- Closes the rear side of a C-shaped steel pedestal and props the overhang of the electrical cabinet on it.
- Datum: middle of the cabinet's rear lower edge; x sideways, y forward, z up. The pedestal's rear side is the one at negative x, toward the generator set's rear end.
- Pedestal: 4 mm sheet, open toward y 125. Inner faces: back y 246, top z -7, foot z -376.
- Its rear edge rises at x -15 from the foot to z -330, slants to x -245 at z -53, then rises to the top.
- The cabinet is 500 wide and weighs about 100 kg. Half of it hangs over the slant.
- Until its top is tied to a wall, the cabinet stands on this pedestal alone and must not sway.
- Dry, indoors in an enclosure; 150 a year.

An open C twists easily. A plate welded along its edge ties back, top and foot together, and along the slant the same plate works as a strut under the cabinet's free half.

One strip of 4 mm S235 does both. It has two bends and follows the pedestal's edge: upright at the foot, slanted at 40 degrees, upright under the top. A flat plate could close only one of those three runs.

The strip lies 6 mm inside the edge, which leaves a ledge for a fillet weld along all of it. It fills the depth from y 125 to the back, and its two corners there are cut off by 5 mm to clear the pedestal's bends.

Strength is no issue: half the cabinet puts about 490 / cos 40° = 640 N into 484 mm², or 1.3 MPa. At each bend the force turns, and pushes sideways with 490 × tan 40° = 410 N. Even if the 50 mm upright at the foot took that without help from the pedestal's back, it would bend at 410 × 50 / (121 × 4² / 6) = 64 MPa, against a yield point of 235 MPa. The thickness matches the pedestal, so that both take the same weld.

The part in CadQuery (millimetres):

```python
"""Rear pedestal cheek. It follows the slanted edge, as a strut under the cabinet's overhang."""

import math

import cadquery as cq

FOOT_H = 130
BASE_H = 290
DECK = FOOT_H + BASE_H
WELD_LAND = 6
RELIEF = 5
RETURN = 50
CONTROL_X = 130
CONTROL_W = 580
CABINET_AT = (CONTROL_X + CONTROL_W / 2, 405, 800)
CABINET_END_T = 3
PEDESTAL_X = (-15, 245)
PEDESTAL_Y = (125, 250)
PEDESTAL_T = 4


def inset(span, by):
    return (span[0] + by, span[1] - by)


PEDESTAL_Z = (DECK - CABINET_AT[2], -CABINET_END_T)

(low, high), heel, tip = inset(PEDESTAL_Z, PEDESTAL_T), PEDESTAL_X[0] + WELD_LAND, WELD_LAND - PEDESTAL_X[1]
edge, web = PEDESTAL_Y[0], PEDESTAL_Y[1] - PEDESTAL_T

# The section of folded sheet: one face, and the other a sheet thickness away
upper, lower = high - RETURN + WELD_LAND, low + RETURN
rise = PEDESTAL_T * math.tan(math.atan2(heel - tip, upper - lower) / 2)
face = [(tip, high), (tip, upper), (heel, lower), (heel, low)]
back = [
    (tip + PEDESTAL_T, high),
    (tip + PEDESTAL_T, upper + rise),
    (heel + PEDESTAL_T, lower + rise),
    (heel + PEDESTAL_T, low),
]


def bend(point):
    """Selects the bend edge that runs along Y through a point of the section."""
    return cq.selectors.NearestToPointSelector((point[0], (edge + web) / 2, point[1]))


# Between the pedestal's flanges, sniped at its bends.
result = (
    cq.Workplane("XZ", origin=(0, edge, 0))
    .polyline(face + back[::-1])
    .close()
    .extrude(edge - web)
    .edges(bend(face[1]) + bend(back[2]))
    .fillet(2 * PEDESTAL_T)
    .edges(bend(back[1]) + bend(face[2]))
    .fillet(PEDESTAL_T)
    .faces(">Y")
    .edges(">Z or <Z")
    .chamfer(RELIEF)
)
```
